Left half of the fuselage skin of a 25 kg petrol drone, joined to its right half on the centre plane. Sizes in mm from the propeller hub: x aft, y sideways, z up.

- Runs from x = 235 to 1330. Half width, keel and spine: 95, −160, 70 at x = 235; 108, −160, 105 at 560; 72, −93, 59 at 1330.
- Bonded to frames at x = 235, 401, 684, 771 and 878, and to a tail ring at x = 1310 to 1330. Also to a deck at z = 36 to 44, from x = 405 to 878, and a floor at z = −69 to −65, from x = 884 to 1308.
- Wing root on top, x = 548 to 783, down to z = 46.7. A parachute leaves upward at x = 692 to 843. Lids cover this area back to x = 877.
- A camera head 107 across drops out at x = 330, on the centre plane.
- Belly lid: x = 985 to 1290, up to z = −70.
- M5 screws through the keel at x = 250.5, y = 29 and x = 703, y = 16; a 2.5 lead at x = 462, y = 20, from under the fuel tank to an electric inflator just below the keel.
- Two 2.9 screws through the flank, into blocks at x = 734 and 781.
- Petrol may drip inside. 20 a year; little money for tooling.

At 20 a year a doubly curved skin over a metre long calls for a cheap form and little handwork. The half shell is thermoformed from 2.5 mm polycarbonate sheet. The form stretches about 0.25 m² of it to 0.40 m², which leaves the 1.5 mm drawn as an average, with less where it stretches most. Splitting the body on the centre plane lets each half leave its form, with 1.5° of draft from the seam.

The sheet only has to span between frames, deck, floor and tail ring, which keep it in shape.

All openings are routed afterwards. The top is cut away from x = 543 to 877.5, down to z = 46 under the wing, so that one opening serves both wing and parachute. The belly opening follows its lid. Both have 8 mm corners, which suit the cutter and spare the sheet a sharp notch. The camera gets half of a 117 mm hole, 5 mm clear all round.

Small holes follow the screws: 5.5 mm for M5 and 3.4 mm for the flank. The lead has a 6 mm hole, 1.75 mm clear all round. Left open, this would let petrol from the tank's bay drip onto the electric inflator. So the gap is filled with polysulphide fuel-tank sealant, over the cured epoxy. This is done from below, once the lead is through and before the inflator covers the hole, and the sealant cures before the tank is filled. The drain is in the right half, at x = 425.

Petrol crazes polycarbonate, so the shell is sealed with epoxy on both faces, and on the edges and in the holes too.

CAD program (CadQuery, mm):

```python
"""Fuselage shell left. Y points to the right, so this half lies at negative y."""

import math
import cadquery as cq

CLEAR = {2.5: 2.9, 2.9: 3.4, 3: 3.4, 4: 4.5, 5: 5.5, 6: 6.6, 8: 9, 10: 11}
FRONT_PIN = (250.5, -188)
HULL = [
    (14, 50, -112, 31, -55, 1.9, 2.8), (24, 62, -124, 39, -55, 1.9, 2.8), (45, 72, -134, 44, -55, 1.9, 2.8),
    (130, 85, -151, 54, -52, 2.0, 2.8), (235, 95, -160, 70, -45, 2.1, 3.0), (410, 104, -160, 94, -35, 2.3, 3.2),
    (560, 108, -160, 105, -25, 2.6, 3.2), (700, 108, -160, 103, -20, 2.6, 3.2), (780, 107, -155, 97, -18, 2.6, 3.0),
    (875, 105, -140, 88, -16, 2.5, 2.7), (1000, 99, -125, 79, -15, 2.4, 2.4), (1180, 86, -108, 70, -15, 2.2, 2.2),
    (1330, 72, -93, 59, -15, 2.1, 2.1), (1500, 54, -77, 48, -12, 2.0, 2.0), (1650, 38, -71, 34, -9, 2.0, 1.8),
    (1790, 23, -69, 18, -8, 2.0, 1.6), (1870, 14, -65, 7, -8, 2.0, 1.6)]
HULL_STEP = 30
HULL_DRAFT = 1.5
SHELL_T = 1.5
SEAM = 0.08
COWL_X = 235
RING_X = 1330
SADDLE = [(543, 130), (543, 50.5), (580, 46), (680, 46), (790, 49.5), (877.5, 49.5), (877.5, 130)]
BELLY_BAY = [(985, -150), (1290, -150), (1290, -70), (985, -70)]
FLANK_SCREWS = ((734, 98), (781, 131))  # x, and degrees round from the spine
KEEL_HOLE = (462, 20, 6)  # the inflator's lead on the left, sealed in against petrol
ROUTER_R = 8
LUG_BOLTS = [(FRONT_PIN[0], 29), (703, 16)]
CAMERA = (330, -178)
CAMERA_HOLE = 117


def polar(r, degrees):
    return r * math.cos(math.radians(degrees)), r * math.sin(math.radians(degrees))


def bisect(values, v):
    """How many of the rising values lie at or below v."""
    return sum(value <= v for value in values)


def blend(table, x):
    """The row of a table at x, on curves that pass through its rows and never overshoot them."""
    xs = [r[0] for r in table]
    k = min(max(bisect(xs, x) - 1, 0), len(xs) - 2)
    rate = lambda i: [(b - a) / (xs[i + 1] - xs[i]) for a, b in zip(table[i], table[i + 1])]
    slope = lambda i: [2 * p * q / (p + q) if p * q > 0 else 0 for p, q in zip(rate(max(i - 1, 0)), rate(min(i, len(xs) - 2)))]
    h = xs[k + 1] - xs[k]
    t = (x - xs[k]) / h
    return [(1 + 2 * t) * (1 - t) ** 2 * a + t * (1 - t) ** 2 * h * p + t * t * (3 - 2 * t) * b + t * t * (t - 1) * h * q
            for a, b, p, q in zip(table[k], table[k + 1], slope(k), slope(k + 1))]


def shifted(points, by):
    """A curve moved to its left by a wall's thickness."""
    out = []
    for k, (u, v) in enumerate(points):
        (a, b), (c, d) = points[max(k - 1, 0)], points[min(k + 1, len(points) - 1)]
        step = by / math.hypot(c - a, d - b)
        out.append((u - (d - b) * step, v + (c - a) * step))
    return out


def flank(x, inset=0):
    """The right side of the fuselage at x as (y, z) points from keel to spine, with draft from the centre seam."""
    _, half, keel, spine, mid, above, below = blend(HULL, x)
    lean, points = math.tan(math.radians(HULL_DRAFT)), []
    for rise, power, turns in ((keel - mid, below, range(100, 0, -1)), (spine - mid, above, range(101))):
        for k in turns:
            c, s = polar(1, 0.9 * k)
            y = half * c ** (2 / power) if k < 100 else 0
            points.append((y, mid + (rise - math.copysign(lean * y, rise)) * s ** (2 / power)))
    points = shifted(points, inset)
    return [(0, points[0][1]), *points[1:-1], (0, points[-1][1])]


def section(x, inset=0):
    points = [cq.Vector(x, *p) for p in flank(x, inset)]
    run = [0]
    for a, b in zip(points, points[1:]):
        run.append(run[-1] + (b - a).Length)
    between = []
    for k in range(1, 18):
        s = run[-1] * k / 18
        i = bisect(run, s) - 1
        between.append(points[i] + (points[i + 1] - points[i]) * ((s - run[i]) / (run[i + 1] - run[i])))
    y, z = polar(run[-1] / 18, HULL_DRAFT)
    edge = cq.Edge.makeSpline(
        [points[0], *between, points[-1]],
        tangents=[cq.Vector(0, y, z), cq.Vector(0, -y, z)],
        parameters=list(range(19)),
        scale=False,
    )
    return cq.Wire.assembleEdges([edge, edge.mirror("XZ")])


def hull(x0, x1, inset=0, step=HULL_STEP):
    count = max(round((x1 - x0) / step), 2)
    return cq.Workplane(obj=cq.Solid.makeLoft([section(x0 + (x1 - x0) * k / count, inset) for k in range(count + 1)]))


def on_skin(x, degrees):
    """A place on the skin at x, so many degrees round from the spine to the right; Z points out, X aft."""
    def spot(x, turn):
        mid, points = blend(HULL, x)[4], flank(x)[::-1]
        angles = [math.degrees(math.atan2(y, z - mid)) for y, z in points]
        k = bisect(angles, turn)
        a, b = (cq.Vector(x, *p) for p in points[k - 1:k + 1])
        return a + (b - a) * ((turn - angles[k - 1]) / (angles[k] - angles[k - 1]))
    aft = spot(x + 3, degrees) - spot(x - 3, degrees)
    out = aft.cross(spot(x, degrees + 2) - spot(x, degrees - 2))
    return cq.Plane(origin=spot(x, degrees), xDir=aft, normal=out)


def opening(points):
    """A side view with rounded corners, drawn through the right half."""
    profile = cq.Sketch().polygon([*points, points[0]]).vertices().fillet(ROUTER_R)
    return cq.Workplane("XZ", origin=(0, 150, 0)).placeSketch(profile).extrude(160)


right_half = (
    cq.Workplane("XY")
    .box(RING_X - COWL_X, 200 - SEAM, 600, centered=False)
    .translate((COWL_X, SEAM, -300))
)
camera_hole = cq.Workplane("XY", origin=(CAMERA[0], 0, -200)).circle(CAMERA_HOLE / 2).extrude(80)
lug_holes = cq.Workplane("XY", origin=(0, 0, -170)).pushPoints(LUG_BOLTS).circle(CLEAR[5] / 2).extrude(20)
x, y, d = KEEL_HOLE
keel_hole = cq.Workplane("XY", origin=(x, y, -170)).circle(d / 2).extrude(20)

# drawn as the right half, then mirrored to the left
shell = (
    hull(COWL_X - 10, RING_X + 10)
    .cut(hull(COWL_X - 11, RING_X + 11, SHELL_T))
    .intersect(right_half)
    .cut(opening(SADDLE))
    .cut(opening(BELLY_BAY))
    .cut(camera_hole)
    .cut(lug_holes)
    .cut(keel_hole)
)
for at in FLANK_SCREWS:
    shell = shell.cut(cq.Workplane(on_skin(*at)).workplane(offset=-4).circle(CLEAR[2.9] / 2).extrude(6))

result = shell.mirror("XZ")
```
